The hood of a camera-guided machine holds lamps and a camera. A front panel has to hide them from the operator and finish the machine's top.

Heights are above the floor; depths run back from the front posts' faces.
- Posts: inner faces 930 mm apart, with M4 threads in them at 35 mm depth, 1,650 and 1,740 mm high.
- A cross tube between the posts, 1,778.5 to 1,818.5 mm high, has its front 1.5 mm deep. The roof lies on top of it.
- The panel must be flush with the posts.
- Lamps reach down to 1,742 mm and the lens to 1,670 mm. Both must be hidden.
- A touch monitor stands behind, its front 27 mm deep and its top at 1,697 mm. Its picture is 410 mm wide and reaches up to 1,683 mm, and the operator must see and touch all of it. Elsewhere the panel may come down to 1,600 mm.
- No screws may show from the front.
- 150 a year.

The cross tube stands 1.5 mm behind the posts' faces, so a 1.5 mm sheet laid on it comes out flush. DC01 is laser-cut, folded and powder coated.

The panel runs from the roof down to 1,615 mm. That is 55 mm below the lens and 127 mm below the lamps, and it stays above the 1,600 mm limit. But a straight lower edge at that height would cover the upper 68 mm of the monitor's picture. So the panel has a cut-out in front of the monitor, 430 mm wide and open at the bottom, up to 1,690 mm. It clears the picture by 10 mm at each side and 7 mm at the top. The monitor itself hides the lens there.

For hidden screws, each side has a flange folded back along the post, 47 mm deep and 150 mm high, with two 4.5 mm holes. The screws go in from inside. The flanges measure 928 mm over their outer faces, which leaves 1 mm to each post. At 930 mm, exactly the gap between the posts, the panel would not go in, because powder coat on the four faces takes about 0.3 mm. The screws draw the flanges out to the posts. The flanges end below the cross tube. Beside the tube the panel is plain sheet, with 1 mm of air to each post.

Nothing holds the lower edge between the posts, so it gets a lip folded 18 mm back, and so do the three edges of the cut-out. This stiffens them, leaves no sharp edge at head height and stays 9 mm ahead of the monitor. In the cut-out's upper corners two lips come out of the same piece of sheet, so they are mitred there, with a 10 mm relief hole at the bends.

The part in build123d (millimetres):

```python
"""Fascia."""

from build123d import *

RIGHT = (1, 0, 0)
BACK = (0, 1, 0)
UP = (0, 0, 1)
DOWN = (0, 0, -1)
SIDES = (-1, 1)
CLEAR = {3: 3.4, 4: 4.5, 5: 5.5, 6: 6.6}
WIDTH, HEIGHT = 1070, 1820
SKIN = 1.5
POST = 70
MEMBER = 40
SEAM = 1  # gap between a panel and a post
OPENING = WIDTH - 2 * POST
TOP = HEIGHT - SKIN
FASCIA_Z = 1615
CUTOUT_W, CUTOUT_TOP = 430, 1690  # in front of the monitor, open at the bottom
LIP, RELIEF = 18, 5  # depth of the folded edges; radius of the relief where two of them meet
FASCIA_SCREWS, FASCIA_SCREW_Y = (1650, 1740), 35
BELOW_FACE = (Align.CENTER, Align.CENTER, Align.MAX)
CUT = Mode.SUBTRACT


def at(origin, z=UP, x=None):
    """A place whose z axis points along z, and its x axis along x."""
    return Location(Plane(origin, x_dir=x or (BACK if abs(z[0]) > 0.9 else RIGHT), z_dir=z))


def block(xs, ys, zs, mode=Mode.ADD):
    """A box between two values on each axis; a single number is a width about the origin."""
    spans = [sorted(s) if isinstance(s, tuple) else (-s / 2, s / 2) for s in (xs, ys, zs)]
    with Locations(tuple((a + b) / 2 for a, b in spans)):
        Box(*(b - a for a, b in spans), mode=mode)


def holes(points, out, d, depth, lead_in=0):
    """Holes into the face that looks along out."""
    with Locations(*[at(p, out) for p in points]):
        Cylinder(d / 2, depth, align=BELOW_FACE, mode=CUT)
        if lead_in:
            Cone(d / 2, d / 2 + lead_in, lead_in, align=BELOW_FACE, mode=CUT)


def flange(start, out, rise, width, height, t):
    """A right-angle fold and its leg. start: middle of the edge where the bend begins, on the sheet's outer face; height: from that face."""
    with BuildPart() as fold:
        with BuildSketch(Plane(start, x_dir=out, z_dir=Vector(out).cross(Vector(rise)))):
            with BuildLine():
                RadiusArc((0, 0), (2 * t, 2 * t), -2 * t)
                Polyline((2 * t, 2 * t), (2 * t, height), (t, height), (t, 2 * t))
                RadiusArc((t, 2 * t), (0, t), t)
                Line((0, t), (0, 0))
            make_face()
        extrude(amount=width / 2, both=True)
    return fold.part


bend, side, edge = 2 * SKIN, OPENING / 2 - SEAM, CUTOUT_W / 2
with BuildPart() as panel:
    block(2 * (side - bend), (0, SKIN), (FASCIA_Z + bend, TOP - MEMBER - SEAM))
    block(2 * side, (0, SKIN), (TOP - MEMBER - SEAM, TOP))
    block(CUTOUT_W + 2 * bend, (0, SKIN), (FASCIA_Z, CUTOUT_TOP + bend), CUT)
    add(flange((0, 0, CUTOUT_TOP + bend), DOWN, BACK, CUTOUT_W - 2 * bend, LIP, SKIN))
    for s in SIDES:  # lips along the lower edge and up the cut-out
        add(flange((s * (edge + side - bend) / 2, 0, FASCIA_Z + bend), DOWN, BACK, side - edge - 3 * bend, LIP, SKIN))
        add(flange((s * (edge + bend), 0, (FASCIA_Z + CUTOUT_TOP + bend) / 2), (-s, 0, 0), BACK, CUTOUT_TOP - FASCIA_Z - 3 * bend, LIP, SKIN))
        holes([(s * edge, LIP, CUTOUT_TOP)], BACK, 2 * RELIEF, LIP, LIP - RELIEF)  # the lead-in mitres the two lips
    for s in SIDES:  # screwed to the posts from inside
        add(flange((s * (side - bend), 0, sum(FASCIA_SCREWS) / 2), (s, 0, 0), BACK, 150, FASCIA_SCREW_Y + 12, SKIN))
        holes([(s * side, FASCIA_SCREW_Y, z) for z in FASCIA_SCREWS], (s, 0, 0), CLEAR[4], SKIN)

result = panel.part
```
